Under each motor of an octocopter a round plastic pod houses the speed controller. The pod is open below, and this part closes it. It must also cool the controller, which gives off about 10 W in hover on days up to 40 °C, with the rotor's air passing underneath.

Positions count from the motor's axis and the pod's underside.

- Pod: 62 mm across with a 55 mm bore, and four 10 mm bosses on a 30 mm radius at 45°.
- Through each boss comes a 4.5 mm metal spacer that ends flush with the underside, and an M3 screw that reaches 5.2 mm beyond it. These screws hold the motor, so the part passes 25 N of thrust into the pod.
- Controller: a 53 mm disc, 1.6 mm thick, on a 0.5 mm thermal pad, with M2 × 6 screws 22.5 mm either side of the axis. A status lamp at its centre must be visible from below.
- 320 a year.

One piece has to be lid, heat sink and nut plate, so I mill it from 6061-T6; a plastic lid would do only the first job.

The controller lies in a pocket 54 mm wide and 4 mm deep, with its pad flat on the metal. Below it five slots, 3.4 mm wide and 3.5 mm deep, form the fins. They leave 2.5 mm of floor to spread the heat. The finned part is 50 mm across and 10 mm deep in all, and the rim round it is only 7 mm deep, to save weight.

The outline follows the pod and its bosses, 1 mm inside the pod's round wall. The four spacers land on the rim, and the M3 screws thread straight into its 7 mm. Their preload runs from metal to metal, and no plastic can creep under it. The two M2 threads sit in solid metal outside the slots. A 6 mm hole in the centre shows the lamp.

The model, in build123d:

```python
"""Controller cover. Finned heat sink that closes the pod from below; its rim lies on z = 0."""

from math import cos, hypot, radians, sin
from build123d import *

POD_D = 62
POD_BORE = 55
POD_SCREW_R, POD_BOSS_D = 30, 10
COVER_H, COVER_POCKET, COVER_FINS, COVER_RIM, FINS_D = 10, 4, 3.5, 7, 50
FIN_SLOTS, FIN_PITCH, FIN_SLOT = 5, 6, 3.4
ESC_SCREW_Y = 22.5
LAMP_HOLE = 6
LOW = (Align.CENTER, Align.CENTER, Align.MIN)
HIGH = (Align.CENTER, Align.CENTER, Align.MAX)


def turned(point, angle):
    a = radians(angle)
    return (point[0] * cos(a) - point[1] * sin(a), point[0] * sin(a) + point[1] * cos(a))


def ring_of(radius, count, start=0):
    return [turned((radius, 0), start + 360 / count * k) for k in range(count)]


def bore(d, depth):
    """A hole down from each current location."""
    Cylinder(d / 2, depth, align=HIGH, mode=Mode.SUBTRACT)


POD_HOLES = ring_of(POD_SCREW_R, 4, 45)


def pod_outline(d):
    with BuildSketch() as outline:
        Circle(d / 2)
        with Locations(*POD_HOLES):
            Circle(POD_BOSS_D / 2)
        fillet([v for v in outline.vertices() if abs(v.Y) > 1 and abs(hypot(v.X, v.Y) - d / 2) < 1e-4], 4.5)
    return outline.sketch


with BuildPart() as cover:
    extrude(pod_outline(POD_D - 2), amount=COVER_RIM, dir=(0, 0, -1))
    Cylinder(FINS_D / 2, COVER_H, align=HIGH)
    bore(POD_BORE - 1, COVER_POCKET)
    bore(LAMP_HOLE, COVER_H)
    with Locations(*POD_HOLES):
        bore(3, COVER_H)
    with Locations((0, -ESC_SCREW_Y), (0, ESC_SCREW_Y)):
        bore(2, COVER_H)
    with Locations((0, 0, -COVER_H)):
        with GridLocations(0, FIN_PITCH, 1, FIN_SLOTS):
            Box(POD_D, FIN_SLOT, COVER_FINS, align=LOW, mode=Mode.SUBTRACT)

result = cover.part
```
